Design the tube inside a rotating brush that scrubs greenhouse glass.

The brush is a bought tufted sleeve, 1,980 mm long, with a bore of 70.6 mm. It slides over this part and weighs 6.5 kg, plus 3 kg of water in use. At each end an aluminium plug enters the tube and is fixed for good. The plug's rim is 3 mm thick and lies against the tube's end; over both rims the length is 1,980 mm. The plugs are turned to suit the bore.

- The brush is held only at its two ends. It may sag 1 mm at most.
- Torque is 15 N m, peak 30, at 187 rpm.
- M6 screws pass into each plug from two opposite sides, 13 mm from the outer face of its rim, and their heads drive the sleeve. At the driven end an M6 set screw must also be reached, at the same 13 mm and square to these.
- Always wet. 60 a year.

The sleeve's bore points to a stock 70 mm tube, which leaves 0.3 mm all round for sliding it on. I choose 6061 with a 3 mm wall: it welds to the aluminium plugs and doesn't rust under a wet sleeve.

Sag decides the wall. The tube weighs 3.4 kg, so about 126 N is spread over 1,980 mm. With a second moment of 355,000 mm⁴ it sags 0.5 mm, half of what is allowed. Peak torque adds only 30,000 / 20,300 = 1.5 MPa.

The tube is sawn to 1,974 mm, which leaves room for the two 3 mm rims. At each end a 6.6 mm hole goes through both walls, 10 mm from the tube's end. The M6 screws pass freely and hold in the plugs. One more 6.6 mm hole at the driven end, through one wall, lets the set screw in.

CAD program (CadQuery, mm):

```python
"""Roller core."""

import cadquery as cq

BRUSH_L = 1980
CORE_D = 70
CORE_WALL = 3
PLUG_SCREW_AT = 13
PLUG_RIM = 3

core = (
    cq.Workplane("XY", origin=(0, 0, PLUG_RIM))
    .circle(CORE_D / 2)
    .circle(CORE_D / 2 - CORE_WALL)
    .extrude(BRUSH_L - 2 * PLUG_RIM)
)
plug_screws = (
    cq.Workplane("XZ")
    .pushPoints([(0, z) for z in (PLUG_SCREW_AT, BRUSH_L - PLUG_SCREW_AT)])
    .circle(3.3)
    .extrude(CORE_D, both=True)
)
set_screw = (
    cq.Workplane("YZ", origin=(0, 0, PLUG_SCREW_AT))
    .circle(6.6 / 2)
    .extrude(-CORE_D)
)
core = core.cut(plug_screws)
core = core.cut(set_screw)  # for the set screw

result = core
```
